A robotic mower's orange hatch gets a dark, textured accent bar across it, set in a recess 13 mm long in the driving direction and 119 mm wide. The recess floor follows the hatch's arch, which drops about 5 mm from the middle to each end, and lies 1.6 mm below the hatch's outer surface, in a field that is itself sunk by 1 mm. It sees sun, rain and hands, carries no load, and 20,000 are needed a year.

With no load to carry, only fit and looks shape this bar. It is moulded in PC, about 11.4 × 117.5 mm, which leaves less than 1 mm around it in the recess.

The underside is arched like the recess floor and stays 0.1 mm above it, an even gap for the adhesive that holds it. The top follows the same arch 1.2 mm above the hatch's surface, so the bar stands 2.2 mm proud of the sunk field.

The texture is fifteen pockets, each 8 × 5 mm and 1 mm deep, at a pitch of 7.4. They leave ribs 2.4 mm wide and a closed border of about 1.7 mm along both edges. Under the pockets 1.7 mm of material remains, enough to fill along the whole length from a gate at one end. The pockets' walls lean by 1°, which is 0.02 mm a side: without draft, the PC would shrink tight onto the cores that form them.

The model, in FreeCAD:

```python
"""Hatch inset, drawn where it lies on the mower: x forward from the drive axle, y to the left, z up from the ground."""

import math
import FreeCAD as App
import Part
from FreeCAD import Vector

CROWN = [(-80, 286), (-30, 290), (20, 291), (80, 289), (150, 283), (213, 276), (280, 263), (320, 253), (360, 240)]  # x, z along the middle of the hatch's outer surface, and on past both its ends
CROWN_FALL = 0.0014
INSET_X, INSET_SIZE, INSET_RIBS = 80, (12, 118), 15
FIELD_DEEP = 1
DRAFT = 1


def oblong(length, width, radius, x=0, grow=0, z=0):
    """A wire round an oblong at height z, grown all round."""
    a, b = length / 2 + grow, width / 2 + grow
    if not radius:
        corners = [(-a, -b), (a, -b), (a, b), (-a, b), (-a, -b)]
        return Part.makePolygon([Vector(x + u, v, z) for u, v in corners])
    radius += grow
    a, b = a - radius, b - radius
    arcs = [
        Part.makeCircle(radius, Vector(x + u, v, z), Vector(0, 0, 1), angle, angle + 90)
        for u, v, angle in [(a, b, 0), (-a, b, 90), (-a, -b, 180), (a, -b, 270)]
    ]
    edges = []
    for arc, following in zip(arcs, [*arcs[1:], arcs[0]]):
        start = arc.valueAt(arc.LastParameter)
        end = following.valueAt(following.FirstParameter)
        edges += [arc, Part.LineSegment(start, end).toShape()]
    return Part.Wire(edges)


def prism(length, width, radius, x, z0, z1, grow=0, draft=DRAFT):
    """The oblong at z0, drawn up or down to z1; it narrows on the way by the draft."""
    narrowing = abs(z1 - z0) * math.tan(math.radians(draft))
    return Part.makeLoft([
        oblong(length, width, radius, x, grow, z0),
        oblong(length, width, radius, x, grow - narrowing, z1),
    ], True, True)


UP = Vector(0, 0, 1)


def crown(sink=0):
    """All that lies under the curved top of the hatch, or so far below it."""
    curve = Part.BSplineCurve()
    curve.interpolate([Vector(x, 0, z - sink) for x, z in CROWN])
    stations = curve.toShape().discretize(12)
    start, fall = stations[0], CROWN_FALL * 100**2
    ends = [start + Vector(0, y, -fall) for y in (-100, 100)]
    top = Part.BezierCurve()
    top.setPoles([ends[0], start + Vector(0, 0, fall), ends[1]])
    sides = Part.makePolygon([ends[1], ends[1] - UP * 120, ends[0] - UP * 120, ends[0]])
    arch = Part.Wire([top.toShape(), *sides.Edges])
    return Part.makeLoft([arch.translated(p - start) for p in stations], True, False, False, 8)


def inset_top():
    """The ribbed bar, running on down through the hatch."""
    rows = [(k - (INSET_RIBS - 1) / 2) * 7.4 for k in range(INSET_RIBS)]
    pocket = prism(8, 5, 0, INSET_X, 300, 270, 0.17)  # drafted, each comes down to 8 x 5 at the bar's top
    pockets = [pocket.translated(Vector(0, y, -CROWN_FALL * y**2)).cut(crown(-0.2)) for y in rows]
    bar = prism(*INSET_SIZE, 4, INSET_X, 270, 300)
    return bar.common(crown(-1.2)).cut(Part.makeCompound(pockets))


result = inset_top().cut(crown(FIELD_DEEP + 0.5))
Part.show(result)
```
